This plate joins the upright of a two-bicycle stand to its legs: on it stands a 45 mm pole with four M6 threads at ±12.25 mm both ways from its axis, bolted from below, and under it lie four 31.75 mm round legs, each held by two M6 bolts that pass down into a tapped plate. From the pole's axis, with y towards the wall, the rear legs' bolts are at (±52.5, 52.5) and (±21.5, 52.5) mm and the front legs', at 45 degrees, at (±52.5, −52.5) and (±30.6, −30.6), and the customer may also turn the rear legs out to 45 degrees. The pole brings 76 N m at rest and 183 N m when the stand is about to tip, wet bicycles drip on it, and 20,000 are needed a year.

The plate is flat, so I blank and pierce it from 5 mm S355: 125 mm square with 12 mm corners. That leaves 6.7 mm of metal between the outer holes and the sides. All 14 holes are 6.6 mm, clearance for M6. Ten serve the legs: the eight given, and two at (±30.6, 30.6) that, with the rear corner holes, take the rear legs at 45 degrees.

At rest, 76 N m across the full width less two holes gives 76,000 / 466 = 163 MPa, against 355 MPa yield. At the point of tipping this plate alone would reach about 390 MPa. It therefore relies on the legs and the tapped plate bolted under it to share the bending, which a load test must prove.

It is powder coated against drips. The seats of the pole and of its bolt heads are masked, because paint would settle there and slacken the bolts.

The model, in FreeCAD:

```python
"""Upper base plate. The pole's end and the heads of its bolts bear on masked metal, as paint would settle."""

from math import sqrt
import FreeCAD as App
import Part
from FreeCAD import Vector

M6_CLEAR = 6.6
PLATE_W, PLATE_T, PLATE_R, CORNER_HOLE = 125, 5, 12, 52.5
LEG_HOLES = (18.5, 49.5)
PORT_SQUARE = 24.5
LEG_PITCH = LEG_HOLES[1] - LEG_HOLES[0]
INNER_HOLE = CORNER_HOLE - LEG_PITCH / sqrt(2)
LEG_BOLTS = [(s * x, y) for s in (1, -1) for x, y in (
    (CORNER_HOLE, CORNER_HOLE), (CORNER_HOLE - LEG_PITCH, CORNER_HOLE), (CORNER_HOLE, -CORNER_HOLE), (INNER_HOLE, -INNER_HOLE))]
PLATE_HOLES = LEG_BOLTS + [(s * INNER_HOLE, INNER_HOLE) for s in (1, -1)]  # two spare holes for the rear legs at 45 degrees
thickness = PLATE_T
bolt_d = M6_CLEAR
port_d = M6_CLEAR

plate = Part.makeBox(PLATE_W, PLATE_W, thickness, Vector(-PLATE_W / 2, -PLATE_W / 2, 0))
corners = [e for e in plate.Edges if e.BoundBox.ZLength > thickness / 2]
plate = plate.makeFillet(PLATE_R, corners)

holes = [Part.makeCylinder(bolt_d / 2, thickness, Vector(x, y, 0)) for x, y in PLATE_HOLES]
holes += [Part.makeCylinder(port_d / 2, thickness, Vector(x, y, 0))
          for x in (-PORT_SQUARE / 2, PORT_SQUARE / 2)
          for y in (-PORT_SQUARE / 2, PORT_SQUARE / 2)]

result = plate.cut(holes)
Part.show(result)
```
